- Carries a six-axis robot arm on a flat plate.
- Datum: the plate's top and the arm's vertical axis; 0° points to the cable's exit.
- Plate: M8 threads below it on a 170 mm circle at 45°, 135°, 225° and 315°; two 8 mm pins on the same circle at 90° and 270°, standing 7.8 mm proud.
- First joint: a spigot 137.9 mm across and 13 mm long enters from above. Its shoulder must rest at height 96.7. It has ten radial M5 threads, 6.2 mm below the shoulder, from 18° in equal steps.
- A rubber band covers those screws, on a seat 148 mm across and 13 mm high. The joint above is 151 mm across.
- Cable: 8.5 mm, in a bush for a 12 mm hole, at height 11.
- Load: 510 N m in tilt or twist when a brake slips; 400 N of weight.
- Indoors. 30 a year.

Nearly everything here is round about one axis, so the foot is turned from heavy 6061 tube and then milled for the bolts. A casting would need a pattern for 30 pieces and the same machining afterwards.

The base is 190 mm across, which leaves 3 mm outside the bolt heads' recesses at their floor and 1.8 mm at their top, where the cone has begun. A cone leads up to the joint's diameter. The bore is 132 mm, open for the cable. At the top a 138 mm socket takes the spigot, with a 5 mm wall; there 510 N m gives about 7 MPa before the screw holes.

Four pockets in the cone let the M8 bolts and a key in from above. The arm can tilt the foot in any direction; in line with two opposite bolts it pulls one of them hardest, with 510 / (2 × 0.085) = 3.0 kN, which an M8 bears easily. One pin has a round seat and the other a radial slot, so the foot is located without the pins fighting over their spacing. Ten countersunk holes keep the radial screws flush under the band.

CAD program (build123d, mm):

```python
"""Foot."""

import math
from collections import defaultdict, namedtuple
from types import SimpleNamespace
from build123d import *

X = Vector(1, 0, 0)
Z = Vector(0, 0, 1)
DOWN = (Align.CENTER, Align.CENTER, Align.MAX)
LEAD = 0.5  # lead-in chamfer
TRIPOD = 6.35  # 1/4-20 UNC, ISO 1222
PITCH = {2.5: 0.45, 3: 0.5, 4: 0.7, 5: 0.8, 6: 1, 8: 1.25, TRIPOD: 1.27}  # ISO 261 coarse
CLEAR = {2.5: 2.9, 3: 3.4, 4: 4.5, 5: 5.5, 6: 6.6, 8: 9, TRIPOD: 6.8}  # ISO 273 medium
SUNK = 0.25  # countersunk heads lie this far under the surface
Bore = namedtuple("Bore", "at along d depth tap blind sink ream", defaults=(False, False, 0, False))


def polar(r, angle, z=0):
    return Vector(r * math.cos(math.radians(angle)), r * math.sin(math.radians(angle)), z)


def spaced(count, start=0):
    return [start + 360 * k / count for k in range(count)]


def circle_of(pcd, count, z=0, start=0):
    return [polar(pcd / 2, a, z) for a in spaced(count, start)]


def frame(origin, z_dir, x_dir=None):
    return Location(Plane(origin, x_dir=x_dir, z_dir=z_dir))


def plain(points, along, d, depth):
    return [Bore(Vector(p), along, d, depth) for p in points]


def clear(points, along, m, depth):
    return plain(points, along, CLEAR[m], depth)


def sunk(points, along, m, depth):
    """Clearance holes for ISO 10642 heads."""
    return [Bore(Vector(p), along, CLEAR[m], depth, sink=2.24 * m + 2 * SUNK) for p in points]


def drill(holes):
    """Cuts a table of holes into the part being built."""
    alike = defaultdict(list)
    for h in holes:
        alike[h[2:]].append(frame(h.at, -h.along))
    for (d, depth, _, blind, sink, _), places in alike.items():
        with Locations(*places):
            Cylinder(d / 2, depth, align=DOWN, mode=Mode.SUBTRACT)
            if blind:
                Cylinder((d - PITCH[d]) / 2, depth + 3 * PITCH[d], align=DOWN, mode=Mode.SUBTRACT)
            if sink:
                Cone(d / 2, sink / 2, (sink - d) / 2, align=DOWN, mode=Mode.SUBTRACT)


def outline(points):
    """A flat face through corners (u, v), or (u, v, radius) where the corner is rounded."""
    corners, spans = [Vector(*p[:2]) for p in points], []
    for k, p in enumerate(points):
        here = corners[k]
        if len(p) < 3 or not p[2]:
            spans.append((here,))
            continue
        a, b = (corners[k - 1] - here).normalized(), (corners[(k + 1) % len(points)] - here).normalized()
        half = math.radians(a.get_angle(b)) / 2
        back = p[2] / math.tan(half)
        spans.append((here + a * back, here + (a + b).normalized() * (p[2] / math.sin(half) - p[2]), here + b * back))
    edges = []
    for span, following in zip(spans, spans[1:] + spans[:1]):
        if len(span) == 3:
            edges.append(Edge.make_three_point_arc(*span))
        if (following[0] - span[-1]).length > 1e-6:
            edges.append(Edge.make_line(span[-1], following[0]))
    return Face(Wire(edges))


def spin(profile, mode=Mode.ADD, axis=Axis.Z):
    """Revolves a profile of (radius, height) about an axis through the origin."""
    across = X if abs(axis.direction.Z) > 0.5 else Z
    revolve(Plane((0, 0, 0), x_dir=across, z_dir=across.cross(axis.direction)) * outline(profile), axis, mode=mode)


def prism(points, start, end, plane=Plane.XY, mode=Mode.ADD):
    """Extrudes an outline drawn on a plane, between two heights above it."""
    extrude(plane.offset(start) * outline(points), end - start, dir=plane.z_dir, mode=mode)


SHOULDER_HEIGHT = 180.7
GAP = 1.6  # between a housing's mouth and the next link
BAND_SUNK = 1.5
COLLAR = 3  # of an output flange, on which the next link seats
CAN_FLOOR = 5


def joint_size(**given):
    """One size of joint. The housing's origin is where barrel and branch cross; the drive's heights count from the output face toward the lid."""
    j = SimpleNamespace(**given)
    j.neck_r = j.r - BAND_SUNK
    j.screw_back = j.neck / 2 - 0.3  # radial screws, from a socket's end
    j.face = COLLAR - GAP - j.mouth
    j.rear = j.seat + j.depth
    j.shaft = j.rear + 6
    j.stator = j.shaft + 4 + j.coil
    j.crest = j.stator + j.stack + 2
    j.can_top = j.stator + j.stack + j.coil + 1.5 + CAN_FLOOR
    j.bearing = j.can_top - CAN_FLOOR + LEAD
    j.steady = j.bearing + 1  # the tube's bearing
    j.in_pcd = j.air + 2 * j.in_m + 0.5  # a key reaches these screws past the magnets
    j.in_d = j.in_pcd + 2.5 * j.in_m + 1
    j.lid_screws = [polar(j.r - j.wall - 2.5, a) for a in j.lid_angles]
    return j


LARGE = joint_size(
    name="Large", r=75.5, wall=4.5, mouth=82.4, branch=92, neck=13, socket=138, link_m=5, link_n=10, link_screw=16,
    rim=53, crown=85, lid_angles=(75, 145, 215, 285), lid_lengths=(20, 45, 45, 20),
    gear=32, flange=142, flange_t=11, pcd=130, bolt=5, bolt_n=12, bolt_length=25, body=110, pilot=116, seat=23, depth=25, ledge=12,
    out_d=97, out_pcd=72, out_m=5, out_n=12, out_length=16, web=8, in_m=4, in_length=8, bore=36,
    motor=94, stack=23, coil=5.5, air=70, rotor_bore=58, lead_r=40, lead_hole=10, lead_pitch=3, gauge=16, spring=0.8, squeeze=850,
    motor_nm=3, amps=16.9, rated=220, peak=330, speed=120, gear_grams=(2050, 700, 350), motor_grams=(340, 200, 220))


def link_ways(j, end):
    """For each radial screw of a connection, its point on the axis and its way outward. end: the socket's end face, z out of the socket."""
    plane = Plane(end)
    centre = plane.from_local_coords((0, 0, -j.screw_back))
    return [(centre, plane.from_local_coords(polar(1, a)) - plane.origin) for a in spaced(j.link_n, 180 / j.link_n)]


def socket_holes(j, end):
    return [h for c, out in link_ways(j, end) for h in sunk([c + out * j.neck_r], -out, j.link_m, j.neck_r - j.socket / 2 + 0.5)]


def socket_rim(j, z):
    """Profile of a socket that opens upward at z, from the foot of its neck over to the floor of its bore."""
    r = j.socket / 2
    return [(j.neck_r, z - j.neck), (j.neck_r, z), (r + LEAD, z), (r, z - LEAD), (r, z - j.neck - 0.5)]


FOOT_D, FOOT_PCD, FOOT_RIM, FOOT_BORE = 190, 170, 18, 132
FOOT_H = SHOULDER_HEIGHT - LARGE.mouth - GAP
POCKET_FLOOR, POCKET_NOSE, POCKET_SPREAD, FOOT_SEAT = 22, 8, 45, 13
FOOT_CABLE_Z, FOOT_CABLE_D = 11, 12
FOOT_PIN_SEAT = 8.03
FOOT_PIN_DEPTH = 9
FOOT_PIN_SLOT = 11


def foot_profile():
    rim = socket_rim(LARGE, FOOT_H)
    return [(FOOT_BORE / 2, 0), (FOOT_D / 2 - LEAD, 0), (FOOT_D / 2, LEAD), (FOOT_D / 2, FOOT_RIM, 10), (LARGE.r + 0.5, rim[0][1]), *rim, (FOOT_BORE / 2, rim[-1][1])]


def foot_pocket():
    """Outline of the bolt pocket on +x."""
    apex = FOOT_PCD / 2 + 0.5 - POCKET_NOSE / math.sin(math.radians(POCKET_SPREAD))
    far = polar(45, POCKET_SPREAD)
    return [(apex + far.X, far.Y), (apex, 0, POCKET_NOSE), (apex + far.X, -far.Y)]


def foot_bolts(z):
    return circle_of(FOOT_PCD, 4, z, 45)


def foot_pins(z):
    return circle_of(FOOT_PCD, 2, z, 90)


def foot_pin_seats():
    """A hole and a slot, for the two pins that locate the arm."""
    hole, slot = foot_pins(0)
    with BuildSketch() as seats:
        with Locations(hole):
            Circle(FOOT_PIN_SEAT / 2)
        with Locations(slot):
            SlotOverall(FOOT_PIN_SLOT, FOOT_PIN_SEAT, rotation=90)
    return seats.sketch


def foot_holes():
    return socket_holes(LARGE, Pos(0, 0, FOOT_H)) + plain([(FOOT_D / 2, 0, FOOT_CABLE_Z)], -X, FOOT_CABLE_D, (FOOT_D - FOOT_BORE) / 2 + 1)


with BuildPart() as piece:
    spin(foot_profile())
    extrude(foot_pin_seats(), FOOT_PIN_DEPTH, dir=Z, mode=Mode.SUBTRACT)
    for angle in spaced(4, 45):
        prism(foot_pocket(), POCKET_FLOOR, FOOT_H, Plane.XY.rotated((0, 0, angle)), Mode.SUBTRACT)
    drill(plain(foot_bolts(POCKET_FLOOR), -Z, 14, POCKET_FLOOR - FOOT_SEAT) + clear(foot_bolts(FOOT_SEAT), -Z, 8, FOOT_SEAT) + foot_holes())

result = piece.part
```
